In a drone's lift motor this part keeps the turning half and its propeller centred in the fixed housing, and stops them from flying off upward. Measured up from the housing's foot, it runs in two 12 × 24 × 6 mm ball bearings at 0 to 6 and 15 to 21 mm, holds an aluminium rotor hub with an 11.97 mm bore from 22.5 to 30 mm and a 14.2 mm pocket from there to 32 mm, and centres the 10 mm bore of a propeller that sits at 32 mm and is screwed to the hub. The propeller pulls with 64 N at 3,300 rpm, a spring washer between upper bearing and hub adds 30 N, only a 20 mm hole is free below the foot, to a depth of 8 mm, and 240 are needed a year for outdoor use.

Since the propeller is screwed to the hub, no drive torque passes here; the job is alignment and pull. I turn it from 303 stainless, which cuts easily and needs no coating outdoors, and grind the 12 mm journal for the bearings.

A 14 mm head, 2 mm high, fills the hub's pocket, so the hub lifts against steel and doesn't rely on the 0.03 mm press fit. Above it a 9.9 mm pilot, 8 mm high, centres the propeller.

At the lower end a 9 mm groove, 1.2 mm wide, takes a retaining clip under the lower bearing. The clip is 18.5 mm across and turns freely in the 20 mm hole. A 6.5 mm bore from below saves weight and leaves 1.25 mm of wall at the groove: 94 N over 30 mm² is 3 MPa. The shaft ends 3.5 mm below the foot, well inside the free depth.

CAD program (build123d, mm):

```python
"""Motor shaft. Hollow, and pressed into the bell; the thrust goes from its head to the clip in its groove, and its pilot centres the propeller."""

from build123d import *

E_CLIP = {2.3: (6, 0.6, 1.94), 9: (18.5, 1.1, 7.63)}  # DIN 6799, by its groove: across, thick, gap
MOTOR_H = 32
BEARING_BORE = 12
SHAFT_HEAD_D, SHAFT_HEAD_H, PILOT_D, PILOT_H = 14, 2, 10, 8
SHAFT_END, SHAFT_BORE, SHAFT_GROOVE_D, SHAFT_GROOVE_W = -3.5, 6.5, 9, 1.2
CUT = Mode.SUBTRACT


def half_section(points):
    """A closed outline of (radius, z) points, to be revolved about Z."""
    with BuildSketch(Plane.XZ) as outline:
        with BuildLine():
            Polyline(*points, close=True)
        make_face()
    return outline.sketch


SHAFT_OUTSIDE = [(BEARING_BORE / 2 - 0.5, SHAFT_END), (BEARING_BORE / 2, SHAFT_END + 0.5), (BEARING_BORE / 2, MOTOR_H - SHAFT_HEAD_H),
                 (SHAFT_HEAD_D / 2, MOTOR_H - SHAFT_HEAD_H), (SHAFT_HEAD_D / 2, MOTOR_H), (PILOT_D / 2 - 0.05, MOTOR_H),
                 (PILOT_D / 2 - 0.05, MOTOR_H + PILOT_H - 0.8), (PILOT_D / 2 - 0.85, MOTOR_H + PILOT_H)]

with BuildPart() as shaft:
    bore = [(0, MOTOR_H + 0.3 * SHAFT_BORE), (SHAFT_BORE / 2, MOTOR_H), (SHAFT_BORE / 2, SHAFT_END)]
    revolve(half_section([*bore, *SHAFT_OUTSIDE, (0, MOTOR_H + PILOT_H)]), Axis.Z)
    with BuildSketch(Plane.XY.offset(-E_CLIP[SHAFT_GROOVE_D][1])):
        Circle(BEARING_BORE)
        Circle(SHAFT_GROOVE_D / 2, mode=CUT)
    extrude(amount=SHAFT_GROOVE_W, mode=CUT)

result = shaft.part
```
